- Underside of the outer left wing of a small aircraft; keeps the aerofoil's shape. Four a year.
- Datum: the inboard edge for x (outboard), the main spar line for y (aft). The spar lies at 30% of the chord.
- Length 1,588 mm; wing chord 550 mm inboard and 300 mm at the tip.
- Meets the upper skin at the nose, on the chord plane.
- Inside, 5 mm foam cores lined with glass are bonded on, from 6% of the chord to the rear spar, except at the main spar cap and the servo bay.
- An aileron takes the rear 102 mm of the chord.
- Servo hatch: a 62 × 64 mm frame opening, centred 839 mm along the trailing edge and 165 mm ahead of it, with four M4 screws at 56 × 76 mm.
- An air-speed probe with a 6 × 20 mm stem passes at x 236, y −95.
- Suction and pressure up to 1.3 kPa; rain and sun.

What counts here is a true outer surface at little weight. The foam gives the stiffness, so the skin itself can be a thin outer face: 0.8 mm ABS, thermoformed. Alone it would ripple under 1.3 kPa; bonded to 5 mm of lined foam it works as a sandwich.

The skin covers only the lower half of the aerofoil and ends at the chord plane, so it lifts off its mould without undercuts. Between the inboard and tip sections the surface is ruled, straight along the span, which also keeps the mould simple.

After forming, the edge for the aileron is trimmed 102 mm ahead of the trailing edge. The servo opening is cut 64 × 66 mm, 1 mm clear of the frame all round, with 5 mm corners against cracking, and has four 4.5 mm screw holes beside it. The probe's slot is 8 × 24 mm, so the stem never bears on the thin skin. The inboard edge stops 0.09 mm short of the joint.

CAD program (FreeCAD, mm):

```python
"""Port outer lower skin.

x runs outboard from the wing panel's root, so the skin's inboard edge lies at x = 1420.09; y runs aft from the main spar line, z up from the chord plane.
"""

import math

import FreeCAD as App
import Part
from FreeCAD import Vector


def grid(x, y):
    return [(i * x / 2, j * y / 2) for i in (1, -1) for j in (1, -1)]


def place(x, y, z=0, axis=Vector(0, 0, 1), angle=0):
    return App.Placement(Vector(x, y, z), App.Rotation(axis, angle))


BOND = 0.06  # glue line between a shell and what is bonded to it
SEAM = 0.09  # each of two bonded shells stops this far from their parting plane
PLY = 6
LID_HOLE = 4.5
TRIM_RADIUS = 5
SPAN, ROOT, ROOT_CHORD, TIP_CHORD, TIP_CAP = 6916, 430, 550, 300, 20
SPAR_SHARE = 0.3
BREAK, PANEL_LENGTH = 1420, SPAN / 2 - ROOT - TIP_CAP
SWEEP = math.degrees(math.atan((1 - SPAR_SHARE) * (ROOT_CHORD - TIP_CHORD) / (PANEL_LENGTH - BREAK)))
# a Bezier nose, in chords, that runs into a flat
LOWER_NOSE = ((0, 0), (0, 0.026), (0.07, 0.043), (0.2, 0.0384), (0.35, 0.0312))
LOWER_SLOPE = 0.048
EDGE, WING_WALL = 1.2, 0.8  # half the trailing edge; the outer face of a sandwich skin
OUTER_SKIN = (BREAK + SEAM, PANEL_LENGTH)
RIBS = (3, 226.5, 450, 930, BREAK, 1650, 2080, 2540, PANEL_LENGTH - PLY / 2)
PITOT = place(RIBS[5] + PLY / 2 + 3 + BOND, -95)
SURFACE_CHORD, SKIN_CUT = 100, 102  # from the trailing edge
AILERON_EDGE = place(BREAK, (1 - SPAR_SHARE) * ROOT_CHORD, angle=-SWEEP)  # a place on the trailing edge
AILERON_LOWER = LOWER_SLOPE / math.cos(math.radians(SWEEP))
AILERON_BAY = 860
PUSHROD = 65
BAY_OPENING = (62, 64)
BAY_OFFSET = -21
BAY_SCREWS = [(BAY_OFFSET + x, y) for x, y in grid(56, 76)]


def curve(points):
    spans = len(points) - 1
    spline = Part.BSplineCurve()
    spline.interpolate(Points=points, Parameters=[float(k) for k in range(spans + 1)])
    return spline.toShape()


def flank(chord, depth, t):
    """Distance from the nose and height of a point depth under an aerofoil's curved part."""
    points = [Vector(u * chord, z * chord + (SEAM, 0, EDGE, EDGE, EDGE)[k], 0) for k, (u, z) in enumerate(LOWER_NOSE)]
    while len(points) > 2:
        points = [a + (b - a) * t for a, b in zip(points, points[1:])]
    way = (points[1] - points[0]).normalize()
    p = points[0] + (points[1] - points[0]) * t + Vector(way.y, -way.x, 0) * depth
    return p.x, p.y


def flat(slope, from_edge, depth=0):
    """Height of an aerofoil's flat part."""
    return EDGE + slope * from_edge - depth * math.hypot(1, slope)


def flank_points(x, nose, chord, depth, spans=14):
    places = [flank(chord, depth, k / spans) for k in range(spans + 1)]
    return [Vector(x, nose + y, -z) for y, z in places]


def skin_section(x, nose, chord):
    edge = nose + chord
    outer = flank_points(x, nose, chord, 0)
    inner = flank_points(x, nose, chord, WING_WALL)[::-1]
    tail = Part.makePolygon([
        outer[-1],
        Vector(x, edge, -EDGE),
        Vector(x, edge, -flat(LOWER_SLOPE, 0, WING_WALL)),
        inner[0],
    ])
    return Part.Wire([curve(outer)] + tail.Edges + [curve(inner), Part.makeLine(inner[-1], outer[0])])


def wing_at(x):
    """Nose and chord of the wing panel."""
    chord = ROOT_CHORD - (ROOT_CHORD - TIP_CHORD) * max(x - BREAK, 0) / (PANEL_LENGTH - BREAK)
    return -SPAR_SHARE * chord, chord


def rounded_block(length, width, radius):
    """A block with rounded upright edges, from the chord plane down."""
    block = Part.makeBox(length, width, 100, Vector(-length / 2, -width / 2, -100))
    return block.makeFillet(radius, [e for e in block.Edges if e.BoundBox.ZLength > 1])


def bay():
    """The place of the servo bay on the flat underside."""
    underside = AILERON_EDGE * place(
        AILERON_BAY, -SURFACE_CHORD, -flat(AILERON_LOWER, SURFACE_CHORD),
        Vector(1, 0, 0), math.degrees(math.atan(AILERON_LOWER)),
    )
    return underside * place(0, -PUSHROD)


def bay_opening():
    middle = bay().multVec(Vector(BAY_OFFSET, 0, 0))
    block = rounded_block(BAY_OPENING[0] + 2, BAY_OPENING[1] + 2, TRIM_RADIUS)
    return block.transformed(place(middle.x, middle.y, angle=-SWEEP).toMatrix())


def bay_bores():
    at = bay().toMatrix()
    return [Part.makeCylinder(LID_HOLE / 2, 12, Vector(x, y, -2)).transformed(at) for x, y in BAY_SCREWS]


def aileron_cutout():
    block = Part.makeBox(PANEL_LENGTH - BREAK + 200, 3 * SKIN_CUT, 200, Vector(-100, -SKIN_CUT, -100))
    return block.transformed(AILERON_EDGE.toMatrix())


def pitot_slot():
    return rounded_block(8, 24, 3.5).transformed(PITOT.toMatrix())


skin = Part.makeLoft([skin_section(x, *wing_at(x)) for x in OUTER_SKIN], True, True)
for tool in [aileron_cutout(), bay_opening(), pitot_slot()] + bay_bores():
    skin = skin.cut(tool)

result = skin
Part.show(result)
```
